A robot's upper body is an open loop of bent steel tube, and its sides and the inside of its opening need a white, wipeable lining in two halves that meet on the centre plane. From the robot's axis and the floor, the tubes' inner faces are 182.5 mm fore and aft and their upper run starts 1,136 mm high; M4 standoffs end 109 mm to each side, 190 mm fore and aft, at 696 and 980 high; outer skins of 231 mm radius stop 104 mm out; a plinth of 163 mm radius stands in the opening from 546 mm up, on posts at 78 by 78 mm, its foot arched up fore and aft to 582 mm high, where its radius is 161 mm; a 50 mm pipe leaves at the top centre. Tray supports on 8 mm spacers pass inwards 56.5 mm out, 645 and 675 high, six M6 heads below lie on an 80 mm radius, and cables rise at 36 by 70 mm. Each half holds four black acrylic windows of 31.8 by 6.8 mm, glued into its end walls 67 mm out, 724 and 936 mm high. The lining carries no load, and 600 halves are needed a year.

Each half is a deep tunnel open at its side, so I vacuum form it from that side in 3 mm ABS. Drawn 112 mm deep, the sheet has to cover about 1.9 times the opening's area, so the tunnel's walls thin to about 1.6 mm on average where the program draws 3 mm; with no load to carry, that will do. The opening widens by 2 degrees a side towards the tool's open end, which lets so deep a form release. One shape, turned round, makes both halves, so one tool gives all 600.

At the centre the opening is 344 mm long and runs from 545 to 1,130 mm high. Its lower corners, of 70 mm radius, clear the plinth's arched foot by just over 2 mm at each end, and its top leaves just over 1 mm under the upper tubes. The side face lies 112 mm out, so its inside meets the standoffs; below 660 mm it sweeps outwards.

Holes of 10 mm let the 8 mm spacers through untouched, so tray loads go to the tubes. Holes of 21 mm pass posts and cables, and 14 mm ones let a key reach the M6 heads with the lining in place. The end walls also have four slots and two small holes.

The part in build123d (millimetres):

```python
"""Liner."""

import math
from functools import cache
from build123d import *

WALL = 3
SEAM = 0.5
NECK_POST_R = 80
NECK_POSTS = 6
LOOP_R, LOOP_Z0, LOOP_LOW_Z, LOOP_HIGH_Z = 231, 470, 665, 932
CROWN_ARCS, BOWL_ARCS = ((600, 10), (150, 75), (600, 2.5)), ((600, 8), (145, 82))
SIDE_Y, FLARE_Z, FLARE_ARCS, LOOP_SEAM_Y, LOOP_EDGE_R = 112, 660, ((700, 6), (170, 53)), 104, 5
OPEN_X, OPEN_Z0, OPEN_Z1, OPEN_R0, OPEN_R1, OPEN_DRAFT, OPEN_EDGE_R = 172, 545, 1130, 70, 120, 2, 6
SLOT, SLOT_Y, SLOT_ZS, PEEP_Y, PEEP_Z, PEEP_D = (32, 7), 67, (724, 936), 88, 907, 5
LINER_SCREW_ZS = (696, 980)
POST_HOLE_D, SPACER_HOLE_D = 21, 10
TUBE_X = 190
TUBE_Y = 56.5
TRAY_SCREW_ZS = (645, 675)
PLINTH_POSTS = [(a * 78, b * 78) for a in (-1, 1) for b in (-1, 1)]
LINER_WAY = (36, -70)
PIPE_D = 50
PIPE_WAY_D = PIPE_D + 2
CLEAR = {3: 3.4, 4: 4.5, 5: 5.5, 6: 6.6}
HEAD_WAY = {4: 8, 5: 9.5, 6: 14}
ON = (Align.CENTER, Align.CENTER, Align.MIN)


def cos(a):
    return math.cos(math.radians(a))


def tan(a):
    return math.tan(math.radians(a))


def around(angle, r=0, z=0):
    """A place at that angle from the front, with its x pointing outward."""
    return Rot(0, 0, 180 + angle) * Pos(r, 0, z)


def creases(part):
    """The sharp edges of a solid."""
    sides = {}
    for face in part.faces():
        for edge in face.edges():
            sides.setdefault(edge, []).append(face.normal_at(edge @ 0.5))
    return [edge for edge, normals in sides.items() if normals[0].dot(normals[-1]) < 0.99]


def plan(places):
    return [(p.position.X, p.position.Y) for p in places]


NECK_POST_PLACES = plan([around(30 + k * 360 / NECK_POSTS, NECK_POST_R) for k in range(NECK_POSTS)])


@cache
def capsule(w):
    with BuildPart() as body:
        with BuildSketch(Plane.YZ):
            with BuildLine():
                side = Line((LOOP_R - w, LOOP_LOW_Z), (LOOP_R - w, LOOP_HIGH_Z))
                ends = []
                for at, way, arcs, turn in ((side @ 1, (0, 1), CROWN_ARCS, 1), (side @ 0, (0, -1), BOWL_ARCS, -1)):
                    for r, angle in arcs:
                        arc = JernArc(at, way, r - w, turn * angle)
                        at, way = arc @ 1, arc % 1
                    ends.append((at, at - way * (at.X / way.X)))
                Polyline(*ends[0], *ends[1][::-1])
            make_face()
        revolve(axis=Axis.Z)
    return body.part


@cache
def opening(w):
    """The way through the loop, widening to the left; w is measured into the loop's wall."""
    reach = 200
    grow = reach * tan(OPEN_DRAFT) + w / cos(OPEN_DRAFT)
    with BuildPart() as way:
        with BuildSketch(Plane.XZ.offset(reach)):
            with Locations((0, (OPEN_Z0 + OPEN_Z1) / 2)):
                Rectangle(2 * (OPEN_X + grow), OPEN_Z1 - OPEN_Z0 + 2 * grow)
            fillet(vertices().group_by(Axis.Y)[0], OPEN_R0 + grow)
            fillet(vertices().group_by(Axis.Y)[-1], OPEN_R1 + grow)
        extrude(amount=-reach - 30, taper=OPEN_DRAFT)
    return way.part


@cache
def liner_body(w):
    """The left half of the solid loop, with its rounded rims."""
    with BuildPart() as slab:
        with BuildSketch(Plane.YZ):
            with BuildLine():
                side = edge = Line((w - SIDE_Y, 1200), (w - SIDE_Y, FLARE_Z))
                for r, angle in FLARE_ARCS:
                    edge = JernArc(edge @ 1, edge % 1, r + w, -angle)
                Polyline(edge @ 1, ((edge @ 1).X, 400), (20, 400), (20, 1200), side @ 0)
            make_face()
        extrude(amount=300, both=True)
    with BuildPart() as body:
        add(capsule(w))
        add(slab.part, mode=Mode.INTERSECT)
        fillet([e for e in creases(body.part) if (e @ 0.5).Y < -100], LOOP_EDGE_R - w)
        add(opening(w), mode=Mode.SUBTRACT)
        fillet([e for e in creases(body.part) if (e @ 0.5).Y < -100], OPEN_EDGE_R - w)
    return body.part


@cache
def make_liner():
    with BuildPart() as band:  # what the two skins cover
        with Locations((0, -LOOP_SEAM_Y, 400)):
            Box(600, 200, 800, align=(Align.CENTER, Align.MIN, Align.MIN))
        add(opening(WALL + 4), mode=Mode.SUBTRACT)
    with BuildPart() as liner:
        add(liner_body(0))
        add(liner_body(WALL), mode=Mode.SUBTRACT)
        add(band.part, mode=Mode.SUBTRACT)
        with Locations((0, -SEAM / 2, LOOP_Z0)):
            Box(600, 300, 800, align=(Align.CENTER, Align.MAX, Align.MIN), mode=Mode.INTERSECT)
        with Locations((0, 0, OPEN_Z1 - 10)):
            Cylinder(PIPE_WAY_D / 2, 30, align=ON, mode=Mode.SUBTRACT)
        with BuildSketch(Plane.XY.offset(OPEN_Z0 + 5)):  # under the plinth
            with Locations(*PLINTH_POSTS, LINER_WAY):
                Circle(POST_HOLE_D / 2)
            with Locations(*NECK_POST_PLACES):
                Circle(HEAD_WAY[6] / 2)
        extrude(amount=-20, mode=Mode.SUBTRACT)
        with BuildSketch(Plane.YZ):
            with Locations(*[(-SLOT_Y, z) for z in SLOT_ZS]):
                SlotOverall(*SLOT)
            with Locations((-PEEP_Y, PEEP_Z)):
                Circle(PEEP_D / 2)
            with Locations(*[(-TUBE_Y, z) for z in TRAY_SCREW_ZS]):  # for the tray's spacers
                Circle(SPACER_HOLE_D / 2)
        extrude(amount=OPEN_X + 12, both=True, mode=Mode.SUBTRACT)
        with BuildSketch(Plane.XZ.offset(SIDE_Y)):
            with Locations(*[(s * TUBE_X, z) for s in (-1, 1) for z in LINER_SCREW_ZS]):
                Circle(CLEAR[4] / 2)
        extrude(amount=-WALL - 0.5, mode=Mode.SUBTRACT)
    return liner.part


result = make_liner()
```
